A gearmotor swings a robot's arm through one pair of spur gears. Design the small gear on the motor's shaft.

- The large gear has 60 teeth of module 1.5, a 20° pressure angle and a 12 mm face. The shafts are 60 mm apart.
- The motor's shaft is 10 mm in diameter with a 3 mm wide key, 1.2 mm proud. It has a collar to seat against, and 23 mm of length beyond it. The large gear's face starts 1 mm beyond the collar.
- The motor's clutch slips at 11 N·m, the most this gear ever sees, in both directions.
- It turns at up to 30 rpm, greased, inside the torso.
- It must come off with a hex key, and must not creep along the shaft.
- 200 a year.

The centre distance leaves 20 teeth: 1.5 × (60 + 20) / 2 = 60 mm, a 3:1 step down.

At 11 N·m the tooth force is 11 / 0.015 = 733 N. Over the 12 mm of shared face that bends the tooth root to about 733 / (12 × 1.5 × 0.32) = 127 MPa, which C45 carries without hardening. The pinion's own face is 14 mm, so 1 mm of error in position either way costs no contact.

A hub, 22 mm across and 9 mm long, takes an M4 set screw at 90° to the keyway, which stops creep. The hub is smaller than the 26.25 mm root circle, so the hob runs out over it freely.

The broached keyway is 3 mm wide and reaches 6.4 mm from the axis, leaving 6.7 mm of steel under the teeth. The key carries the torque: 2,200 N over about 20 × 1.2 mm, or 92 MPa. The teeth are cut 0.08 mm thin for backlash, then the part is blackened.

CAD program (FreeCAD, mm):

```python
"""Pitch pinion."""

import math
import FreeCAD as App
import Part
from FreeCAD import Vector

MODULE = 1.5
PINION_TEETH = 20
BACKLASH = 0.08
Z = Vector(0, 0, 1)


def sin(a):
    return math.sin(math.radians(a))


def cos(a):
    return math.cos(math.radians(a))


PINION_W = 14
PINION_HUB = 9
PINION_OUT = [(22, PINION_W), (22, PINION_W + PINION_HUB - 0.5), (21, PINION_W + PINION_HUB)]
PINION_BORE = 10
KEYWAY = (3, 6.4)  # DIN 6885: width, and depth from the axis


def lathed(outside):
    points = [(0, outside[0][1])] + outside + [(0, outside[-1][1])]
    corners = [Vector(d / 2, 0, z) for d, z in points]
    face = Part.Face(Part.makePolygon(corners + corners[:1]))
    return face.revolve(Vector(0, 0, 0), Z, 360)


def gear_face(teeth):
    """Involute teeth of 20 degrees, with a gap on the x axis."""
    pitch = MODULE * teeth / 2
    base, root, tip = pitch * cos(20), pitch - 1.25 * MODULE, pitch + MODULE
    low = max(base, root)

    def unwound(r):
        a = math.acos(min(base / r, 1))
        return math.degrees(math.tan(a) - a)

    def half_gap(r):
        return 90 / teeth + math.degrees(BACKLASH / 2 / pitch) + unwound(r) - unwound(pitch)

    def point(r, a):
        return Vector(r * cos(a), r * sin(a), 0)

    edges = []
    for k in range(teeth):
        a = 360 * k / teeth
        b = a + 360 / teeth
        edges.append(Part.Arc(*[point(root, a + side * half_gap(low)) for side in (-1, 0, 1)]).toShape())
        if low > root:
            edges.append(Part.LineSegment(point(root, a + half_gap(low)), point(low, a + half_gap(low))).toShape())
        edges.append(Part.Arc(*[point(r, a + half_gap(r)) for r in (low, (low + tip) / 2, tip)]).toShape())
        edges.append(Part.Arc(point(tip, a + half_gap(tip)), point(tip, a + 180 / teeth), point(tip, b - half_gap(tip))).toShape())
        edges.append(Part.Arc(*[point(r, b - half_gap(r)) for r in (tip, (low + tip) / 2, low)]).toShape())
        if low > root:
            edges.append(Part.LineSegment(point(low, b - half_gap(low)), point(root, b - half_gap(low))).toShape())
    return Part.Face(Part.Wire(edges))


SET_SCREW_Z = PINION_W + PINION_HUB / 2

part = gear_face(PINION_TEETH).extrude(Z * PINION_W)
part = part.fuse(lathed(PINION_OUT)).removeSplitter()
part = part.cut(Part.makeCylinder(PINION_BORE / 2, 40, Vector(0, 0, -5)))
part = part.cut(Part.makeBox(KEYWAY[1], KEYWAY[0], 30, Vector(0, -KEYWAY[0] / 2, 0)))
part = part.cut(Part.makeCylinder(4 / 2, 20, Vector(0, 0, SET_SCREW_Z), Vector(0, -1, 0)))

result = part.removeSplitter()
Part.show(result)
```
